Under a small camera drone, a removable cover houses the Wi-Fi board and a camera that looks at the floor. With x left, y aft and z up from the ground, it meets the body's flat floor at z 12.4 mm, which is 34 mm wide (31.4 aft of y 7.7) and runs from y -48.5 to 47.7. Four screw bosses end at z 7.8, at (±10, -41) and (±11.4, 35.5), for 1.7 mm screws from below. The 26 x 26 mm board is centred at (0, 11.5), its underside at z 8.4, with 1.4 mm screws at (±10.4, 21.5). It needs cooling air. The camera, 8 mm square with a 6.5 mm barrel 2.4 mm long, sits at (0, -12). The drone weighs 1.7 N and rests its tail here. Fingers must reach 13 mm ahead of the 17 mm wide battery grip at y 46. We build 200,000 a year.

A shallow tray does all of this in one moulding. ABS suits it: tough enough for landings, and it holds thread-forming screws.

The floor lies at z 5 with 1.1 mm walls. Two feet near the tail reach the ground at x ±12.2, y 42, so the floor and its lens stay clear of it. The screw heads sink into bosses that meet the body's own at z 7.8.

Two posts and a cross rib carry the board. A ring and two ribs centre and square the camera over a 5.3 mm hole. Twelve slots, 16 x 1.3 mm, let air through the floor, and more openings cut the rim and the lower edge of the sides. Because those break out at an edge, the mould forms them without slides.

A notch in the tail edge runs forward to y 32.6, which gives fingers 13.5 mm ahead of the grip.

The model, in FreeCAD:

```python
"""Belly cover."""

import math
import FreeCAD as App
import Part
from FreeCAD import Vector

WALL = 1.1
DRAFT = 1.0  # degrees
FINE_DRAFT = 0.6  # on ribs, posts and bores
BOND = 0.05  # glue line
ST17 = dict(pilot=1.35, boss=3.6, clear=1.9, sink=3.6)
ST14 = dict(pilot=1.1, boss=3.0, clear=1.6, sink=2.9)
TAIL_Y = 47.7
FLOOR_Z = 12.4
BELLY_Z = 5
HULL_X = 17.1
HULL_FRONT = -48.5
POD_X, BELLY_LEAN = 15.7, 14
BELLY_SCREWS, BELLY_BOSS_Z = [(10, -41), (11.4, 35.5)], 7.8
FOOT = (12.2, 42)
GRIP_X = 8.6
FINGER_NOTCH = (7, 32.6)  # its front corner, 13.5 ahead of the pack's grip
VENT_PITCH, VENTS_Y = 2.8, [(-38, -22), (7, 23)]
SIDE_VENTS, SIDE_VENT = (-44, -21, 3.5), (4, 1.6)  # y of each; length, height
MODULE_W = 8
BARREL_D = 6.5
BARREL_H = 2.4
WIFI_BOARD, WIFI_AT, WIFI_HOLES = (26, 26, 0.8), (0, 11.5, 8.4), [(-10.4, 10), (10.4, 10)]
FLOW_Y = -12


def tan(degrees):
    return math.tan(math.radians(degrees))


def both(half):
    """A whole outline, anticlockwise, from its +x half."""
    return [*half, *[(-x, y) for x, y in half[::-1] if x]]


def rect(x0, x1, y0, y1):
    return [(x0, y0), (x1, y0), (x1, y1), (x0, y1)]


def around(x, y, w, d):
    return rect(x - w / 2, x + w / 2, y - d / 2, y + d / 2)


def inset(points, by):
    """An anticlockwise outline moved inward."""
    ways = [Vector(b[0] - a[0], b[1] - a[1], 0).normalize() for a, b in zip(points, points[1:] + points[:1])]
    moved = []
    for k, (x, y) in enumerate(points):
        u, v = ways[k - 1], ways[k]
        turn = u.x * v.y - u.y * v.x
        moved.append((x + by * (v.x - u.x) / turn, y + by * (v.y - u.y) / turn))
    return moved


def rim(points, z, r=0):
    """An outline at height z, its corners rounded to r."""
    corners = [Vector(x, y, z) for x, y in points]
    if not r:
        return Part.makePolygon(corners + corners[:1])
    arcs = []
    for before, corner, after in zip(corners[-1:] + corners, corners, corners[1:] + corners[:1]):
        u, v = (before - corner).normalize(), (after - corner).normalize()
        half = u.getAngle(v) / 2
        cut = r / math.tan(half)
        middle = corner + (u + v).normalize() * (r / math.sin(half) - r)
        arcs.append((corner + u * cut, middle, corner + v * cut))
    edges = []
    for arc, following in zip(arcs, arcs[1:] + arcs[:1]):
        edges.append(Part.Arc(*arc).toShape())
        edges.append(Part.LineSegment(arc[2], following[0]).toShape())
    return Part.Wire(edges)


def ruled(*rims):
    """A solid through outlines of like corners, straight from each to the next."""
    sides = [Part.makeRuledSurface(*edges) for low, high in zip(rims, rims[1:]) for edges in zip(low.Edges, high.Edges)]
    shell = Part.makeShell([Part.Face(rims[0]), *sides, Part.Face(rims[-1])])
    shell.sewShape()
    return Part.makeSolid(shell)


def drafted(points, root, tip, lean=DRAFT, r=0):
    """An outline at height root, raised or sunk to tip, narrowing by its draft."""
    narrow = abs(tip - root) * tan(lean)
    return Part.makeLoft([rim(points, root, r), rim(inset(points, narrow), tip, r and max(r - narrow, 0.2))], True, True)


def peg(x, y, root, tip, d, lean=FINE_DRAFT, at_tip=False):
    """A round boss, post or cored hole of diameter d at its root, or at its tip."""
    height = abs(tip - root)
    narrow = height * tan(lean)
    base, way = Vector(x, y, root), Vector(0, 0, math.copysign(1, tip - root))
    r = d / 2 + narrow * at_tip
    return Part.makeCone(r, r - narrow, height, base, way) if lean else Part.makeCylinder(r, height, base, way)


def pilot(x, y, mouth, bottom, size):
    """The hole for a thread-forming screw, with its lead-in."""
    return peg(x, y, mouth, bottom, size["pilot"], 0).fuse(peg(x, y, mouth, mouth + math.copysign(0.3, bottom - mouth), size["pilot"] + 0.4, 40))


def pair(*shapes):
    """Shapes on the +x side, with their mirror images."""
    return [*shapes, *[shape.mirror(Vector(0, 0, 0), Vector(1, 0, 0)) for shape in shapes]]


def belly_tray(wall=0.0):
    def ring(z, less=0):
        front, rear, tail, grip = ((FLOOR_Z - z) * tan(a) for a in (BELLY_LEAN, BELLY_LEAN / 2, 6, 2))
        wide, narrow, notch = HULL_X - 0.25 - front, POD_X - 0.2 - rear, GRIP_X + 0.6 + grip
        half = [(wide, HULL_FRONT + 0.15 + front), (wide, 1), (narrow, 7.5), (narrow, TAIL_Y - 0.3 - tail), (notch, TAIL_Y - 0.3 - tail), (FINGER_NOTCH[0] + grip, FINGER_NOTCH[1] - grip)]
        return rim(inset(both(half), wall + less), z, 1.6 - wall)
    bevel = 0.6 - wall / 3
    return ruled(ring(BELLY_Z + wall, bevel), ring(BELLY_Z + wall + bevel), ring(FLOOR_Z + bool(wall) - BOND))


def module_keys(x, y, root, tip):
    """Two ribs that square a camera module by its body."""
    return [drafted(around(x, y + side * (MODULE_W / 2 + 0.62), MODULE_W - 2, 1.2), root, tip, FINE_DRAFT) for side in (1, -1)]


def side_vents():
    """Two notches in the belly's rim, and between them one through its lower edge."""
    length, height = SIDE_VENT
    slot = lambda y: rect(HULL_X - 4, HULL_X + 2, y - length / 2, y + length / 2)
    return pair(*[drafted(slot(y), FLOOR_Z + 1, FLOOR_Z - height) for y in SIDE_VENTS[::2]]), pair(drafted(slot(SIDE_VENTS[1]), BELLY_Z - 1, BELLY_Z + 0.6 + height))


def vent(x, y0, y1, width=1.3):
    """A round-ended slot through the belly's floor."""
    r = width / 2
    a, b = Vector(x + r, y0 + r, BELLY_Z), Vector(x + r, y1 - r, BELLY_Z)
    c, d = Vector(x - r, y1 - r, BELLY_Z), Vector(x - r, y0 + r, BELLY_Z)
    outline = Part.Wire([
        Part.LineSegment(a, b).toShape(),
        Part.Arc(b, Vector(x, y1, BELLY_Z), c).toShape(),
        Part.LineSegment(c, d).toShape(),
        Part.Arc(d, Vector(x, y0, BELLY_Z), a).toShape(),
    ])
    return Part.Face(outline).extrude(Vector(0, 0, WALL))


screws = [(side * x, y) for x, y in BELLY_SCREWS for side in (1, -1)]
wifi = [(WIFI_AT[0] + x, WIFI_AT[1] + y) for x, y in WIFI_HOLES]
notches, slots = side_vents()

cover = belly_tray().cut([belly_tray(WALL), *notches, *slots])

# The collar's seam is turned into a module key
collar = peg(0, FLOW_Y, BELLY_Z + 0.5, BELLY_Z + WALL + BARREL_H - BOND, BARREL_D + 2.4, at_tip=True)
collar = collar.rotated(Vector(0, FLOW_Y, 0), Vector(0, 0, 1), 90)

cover = cover.fuse([
    *pair(drafted(around(*FOOT, 3, 6), BELLY_Z + 0.5, 0, 3, 1)),
    *[peg(x, y, BELLY_Z + 0.5, BELLY_BOSS_Z, ST17["sink"] + 2, at_tip=True) for x, y in screws],
    *[peg(x, y, BELLY_Z + 0.5, WIFI_AT[2], ST14["boss"], at_tip=True) for x, y in wifi],
    drafted(around(0, WIFI_AT[1] - WIFI_BOARD[1] / 2 + 1.5, 20, 1.3), BELLY_Z + 0.5, WIFI_AT[2], FINE_DRAFT),
    collar,
    *module_keys(0, FLOW_Y, BELLY_Z + 0.5, BELLY_Z + WALL + BARREL_H + 1.8),
]).removeSplitter()

cover = cover.cut([peg(x, y, BELLY_Z - 1, BELLY_BOSS_Z - WALL, ST17["sink"], at_tip=True) for x, y in screws])
cover = cover.cut([peg(x, y, BELLY_Z, FLOOR_Z, ST17["clear"], 0) for x, y in screws] + [pilot(x, y, WIFI_AT[2], BELLY_Z - 1, ST14) for x, y in wifi])
cover = cover.cut([peg(0, FLOW_Y, FLOOR_Z, BELLY_Z + WALL - BOND, BARREL_D + 0.2, at_tip=True), peg(0, FLOW_Y, BELLY_Z - 1, BELLY_Z + 2, BARREL_D - 1.2, 0)])
cover = cover.cut([vent((k - 2.5) * VENT_PITCH, y0, y1) for y0, y1 in VENTS_Y for k in range(6)])

result = cover
Part.show(result)
```
